This screw hangs a hardened spool under a piston rod in a robot tool changer. The spool is 9.9 mm long with a 5.6 mm bore and a 14 mm flange at its lower end. It must stay free to shift sideways 0.3 mm each way, with about 0.1 mm of end play, however hard the screw is tightened.

Measured from the rod's end face: a 5 mm bore runs 2.5 mm in, then an M4 thread to 14 mm. Below the face, the parts move in a 17 mm bore, and nothing may reach further than 13.8 mm down. The fitter works from below, through that bore, with a hand tool.

At each stroke the rod pulls the spool up through the screw with as much as 539 N. It must not loosen over 200,000 strokes. Grease is present. Yearly need: 500.

To tighten hard and still leave the spool free, the screw needs a shoulder. Its 4.98 mm shank runs 12.5 mm from the head to a step that seats at the bottom of the rod's 5 mm bore. That leaves 10.0 mm for the 9.9 mm spool. The shank's last 2.5 mm centre the screw in the rod.

Beyond the step come 9 mm of M4 stud, the first 1.5 mm relieved to 3 mm so that the thread can be cut and the step seats fully. The relief is the stem's weakest section: 539 / 7.07 mm² = 76 MPa. Tightening to 1.2 N m adds about 1,500 N, or 212 MPa. Heat-treated 42CrMo4 bar takes both without hardening afterwards, so the part is turned, threaded, parted off and slotted.

The head is 12 mm across to carry the flange, and only 1.35 mm thick; it ends 11.35 mm below the rod. A 1.5 mm slot suits a plain screwdriver. Threadlocker guards against loosening.

The model, in build123d:

```python
"""Driver screw, stud up, with the head's lower face at Z = 0 and the rod's end face at Z = 11.35.

The driver is the spool. HEAD_Z, DRIVER_Z and ROD_Z are heights above the open end of the 17 mm bore, with the rod up.
"""

from build123d import *

EDGE = 0.3  # edge breaks and lead-ins
HEAD_Z = 4.2
HEAD_D = 12
HEAD_T = 1.35
HEAD_SLOT_W = 1.5
HEAD_SLOT_L = 0.8
SHANK_D, PILOT_L, PILOT_PLAY, SHOULDER_EDGE = 5, 2.5, 0.02, 0.1  # the shank's end is its pilot and shoulder in the rod
STUD_D = 4
STUD_L = 9
RELIEF_D = 3
RELIEF_W = 1.5
DRIVER_L = 9.9
DRIVER_END_PLAY = 0.1
DRIVER_Z = HEAD_Z + HEAD_T + DRIVER_END_PLAY / 2  # midway between the screw's head and the rod's end
ROD_Z = DRIVER_Z + DRIVER_L + DRIVER_END_PLAY / 2
BASE = (Align.CENTER, Align.CENTER, Align.MIN)


def section(corners):
    """Half section of a round piece from its corners: (r, z), or (r, z, radius) if rounded."""
    with BuildSketch() as sketch:
        Polygon(*[corner[:2] for corner in corners], align=None)
        for r, z, radius in [corner for corner in corners if len(corner) == 3]:
            fillet(sketch.vertices().sort_by_distance((r, z))[0], radius)
    return Plane.XZ * sketch.sketch


SHANK_R, SHOULDER_AT = (SHANK_D - PILOT_PLAY) / 2, ROD_Z + PILOT_L - HEAD_Z
STUD_END = SHOULDER_AT + STUD_L
SCREW_STEM = [
    (RELIEF_D / 2, STUD_END), (STUD_D / 2, STUD_END - (STUD_D - RELIEF_D) / 2), (STUD_D / 2, SHOULDER_AT),
    (SHANK_R - SHOULDER_EDGE, SHOULDER_AT), (SHANK_R, SHOULDER_AT - EDGE), (SHANK_R, HEAD_T, EDGE), (HEAD_D / 2, HEAD_T),
]
SCREW_HEAD = [(HEAD_D / 2 - EDGE, 0), (HEAD_D / 2, EDGE)]

outline = section([(0, 0)] + SCREW_HEAD + SCREW_STEM[::-1] + [(0, STUD_END)])
with BuildPart() as screw:
    revolve(outline, Axis.Z)
    # Thread relief
    with BuildSketch(Plane.XY.offset(SHOULDER_AT)):
        Circle(SHANK_D)
        Circle(RELIEF_D / 2, mode=Mode.SUBTRACT)
    extrude(amount=RELIEF_W, mode=Mode.SUBTRACT)
    # Screwdriver slot
    Box(2 * HEAD_D, HEAD_SLOT_W, HEAD_SLOT_L, align=BASE, mode=Mode.SUBTRACT)

result = screw.part
```
